Design the lid that joins a drone motor's spinning magnet ring to its propeller. Heights are from the propeller hub's flat underside, positive up. The hub is 30 mm across, but two ears at 0° and 180°, 17 mm wide and level with its underside, reach out to a radius of 28.5 mm. It has four M3 screws on a 23 mm circle at 60°, 120°, 240° and 300°, each reaching 6 mm below it. The steel ring, 72 mm outside and 68 mm inside, ends at -7, and its magnets at -10.2. The still windings reach -7.8, out to a radius of 29.5 mm. The shaft has a 12.04 mm seat and a 15 mm head above the lid. A wave washer, 13.5 x 10.2 mm, sits on a bearing at -7.5 and must be pressed to 1 mm. Thrust is 100 N, torque 2.9 N m and speed 6,200 rpm, in spray. 1,800 a year.

At 6,200 rpm the ring, shaft and propeller must share one axis, so the lid is turned from 6061-T6, with its pockets milled afterwards, and anodised.

The underside lies at -6.5, which presses the washer to 1 mm and clears the windings by 1.3 mm. A spigot drops into the ring to centre it and ends 0.2 mm above the magnets. Above its 0.3 mm chamfer it gives the adhesive a band 2.7 mm high. The torque of 2.9 N m at a 34 mm radius is 85 N, only 0.15 MPa over that band.

The 12 mm bore is a press fit, and the shaft's head takes the thrust. The middle is 6.5 mm thick, which gives the hub screws their full 6 mm of thread. Toward the rim the top slopes down by 2 mm. Eight pockets, 3.5 mm deep, lighten the underside, and the webs between them stir air over the windings.

CAD program (FreeCAD, mm):

```python
"""Rotor cap. The propeller hub's underside, the brief's zero, is at z = 37 here; up is positive in both."""

import math
import FreeCAD as App
import Part
from FreeCAD import Vector


def polar(r, degrees):
    return r * math.cos(math.radians(degrees)), r * math.sin(math.radians(degrees))


BELL_D, BELL_BORE, BELL_Z, BELL_H = 72, 68, 10, 20
STATOR_H = 15
STATOR_Z = 12
SHAFT_SEAT = 12
CAP_UNDER, CAP_RIM, CAP_TOP, CAP_GROOVE, CAP_VANES, CAP_POCKET = 30.5, 35, 37, (70, 1.5), 8, (11, 24, 3.5)
HUB_D = 30
HUB_PCD = 23
HUB_ANGLES = (60, 120, 240, 300)


def turned(*outline):
    """A body of revolution about z from (radius, z) corners."""
    points = [Vector(x, 0, z) for x, z in outline]
    face = Part.Face(Part.makePolygon(points + points[:1]))
    return face.revolve(Vector(0, 0, 0), Vector(0, 0, 1), 360)


HUB_SCREWS = [polar(HUB_PCD / 2, a) for a in HUB_ANGLES]

r, spigot, low, seat = BELL_D / 2, BELL_BORE / 2 - 0.03, STATOR_Z + STATOR_H, BELL_Z + BELL_H
groove, width = CAP_GROOVE
cap = turned((SHAFT_SEAT / 2, CAP_UNDER), (spigot - 2, CAP_UNDER), (spigot - 2, low), (spigot - 0.3, low), (spigot, low + 0.3), (spigot, seat), (groove / 2, seat), (groove / 2, seat + width),
             (r, seat + width), (r, CAP_RIM - 0.6), (r - 0.6, CAP_RIM), (HUB_D / 2, CAP_TOP), (SHAFT_SEAT / 2, CAP_TOP))
cap = cap.cut([Part.makeCylinder(1.5, CAP_TOP, Vector(x, y, 0)) for x, y in HUB_SCREWS])

# the webs between these pockets stir the air over the windings
length, radius, depth = CAP_POCKET
pocket = Part.makeBox(length, length + 1, depth, Vector(radius - length / 2, -(length + 1) / 2, CAP_UNDER))
pocket = pocket.makeFillet(3.2, [e for e in pocket.Edges if e.BoundBox.ZLength > depth / 2])
cap = cap.cut([pocket.rotated(Vector(0, 0, 0), Vector(0, 0, 1), i * 360 / CAP_VANES) for i in range(CAP_VANES)])

result = cap.removeSplitter()
Part.show(result)
```
